Cleaner leaves a washer pump horizontally, and this part turns it up into a stay-put spout, which it also carries. From the crossing of the two axes, the pump's 13.4 mm outlet bore begins 23 mm away, flared to 14.6 mm over its first 1.6 mm, and seals on an 11 x 1.5 mm O-ring; the spout's G1/4 stem, 12 mm long, seats its 19 mm hexagon 22 mm above on a 13 x 1.5 mm O-ring; a steel bracket holds the part by a 19.9 mm hole round the upright axis, 16.5 to 18 mm above, and straddles the horizontal run with a 13.4 mm slot at 20.5 to 22 mm. The user may push with 20 N at the nozzle, 0.63 m above the horizontal axis when the hose is straight, which makes 12.6 N m; 12 L/min flows at up to 0.3 bar and 5 to 40 °C, and the yearly number is 20,000.

Two sealed connections at right angles, and a spout's leverage, shape this part. It is hot-pressed in forging brass (CuZn40Pb2) and then machined, because PP-GF30 would be too weak for that leverage. Brass can't rust, and water-based cleaner without ammonia at most tarnishes it.

- **Spigot.** It is 13.2 mm across and reaches 12 mm into the outlet. Its O-ring groove lies 7 mm in, past the flare, and leaves 1.2 mm for the 1.5 mm cord.
- **Upright.** It tapers from 20 to 19.5 mm and has about 0.15 mm a side in the bracket's hole, which takes sideways pushes.
- **Thread.** The G1/4 port is drilled and tapped. Below its 3.5 mm relief, 8.5 mm of the stem engages, about six turns. A recess 1.2 mm deep squeezes the stem's O-ring.
- **Bore.** It is drilled straight, 8 mm wide. At 12 L/min the speed there is 0.0002 / 0.00005 = 4 m/s.

The weak spot is the O-ring groove, where 1.5 mm of wall remains. A push in line with the spigot bends it. The outlet holds the spigot just past the flare and at its tip, so about 6.8 of the 12.6 N m reach the groove's near edge, where the section modulus is 94 mm³: 6,800 / 94 = 72 MPa. PP-GF30 breaks at about 80 MPa, and sooner at 40 °C or from the groove's sharp corner, so it would be too weak. The brass yields at about 140 MPa, nearly twice the stress. Its strength under 12.6 N m is still to be tested, and in the pump itself: the outlet grips the spigot over 9.6 mm, and so takes up to 12,600 / 9.6 = 1,300 N at either end.

The part in OpenSCAD (millimetres):

```openscad
// Elbow, hot-pressed in brass and machined.

$fn = 96;

G14 = 13.16;
SEAL_D = 16.8;  // recess for a 13 x 1.5 O-ring
SEAL_H = 1.2;
DRAFT = 0.7;  // lets the pressed blank leave its die
PORT_D = 13.4;
ELBOW_D = 20;
ELBOW_H = 22;
ELBOW_L = 35;
ELBOW_THREAD = 16;
RUN_OUT = 3.5;
GROOVE_Y = 30;
BORE = 8;
TAP_DRILL = 11.8;  // for G1/4
CHAMFER = 0.8;
GROOVE_W = 2.1;
eps = 0.01;

floor_z = -BORE / 2 - 0.5;

module pierce(z, d, depth = 8) {
    translate([0, 0, z]) cylinder(d = d, h = depth, center = true);
}

// A drafted round prism that narrows away from z; a negative height goes down.
module boss(d, z, height) {
    h = abs(height);
    translate([0, 0, z])
        mirror([0, 0, height < 0 ? 1 : 0])
            cylinder(r1 = d / 2, r2 = d / 2 - h * tan(DRAFT), h = h);
}

// Spigot along +y, with a chamfered end and an O-ring groove.
module spigot() {
    r = PORT_D / 2 - 0.1;
    groove_r = PORT_D / 2 - SEAL_H;
    rotate([-90, 0, 0])
        rotate_extrude()
            polygon([
                [0, 0],
                [r, 0],
                // groove for an 11 x 1.5 O-ring
                [r, GROOVE_Y - GROOVE_W / 2],
                [groove_r, GROOVE_Y - GROOVE_W / 2],
                [groove_r, GROOVE_Y + GROOVE_W / 2],
                [r, GROOVE_Y + GROOVE_W / 2],
                [r, ELBOW_L - CHAMFER],
                [r - CHAMFER, ELBOW_L],
                [0, ELBOW_L]
            ]);
}

difference() {
    union() {
        boss(ELBOW_D, 0, ELBOW_H);
        boss(ELBOW_D, 0, floor_z - 3);
        spigot();
    }
    pierce(ELBOW_H, G14, 2 * ELBOW_THREAD);  // G1/4 port
    pierce(ELBOW_H, TAP_DRILL, 2 * (ELBOW_H - floor_z));  // with a flat floor
    pierce(ELBOW_H, G14 + 0.3, 2 * RUN_OUT);
    pierce(ELBOW_H, SEAL_D, 2 * SEAL_H);
    translate([0, ELBOW_L + eps, 0])
        rotate([90, 0, 0])
            cylinder(d = BORE, h = ELBOW_L + eps);
}
```
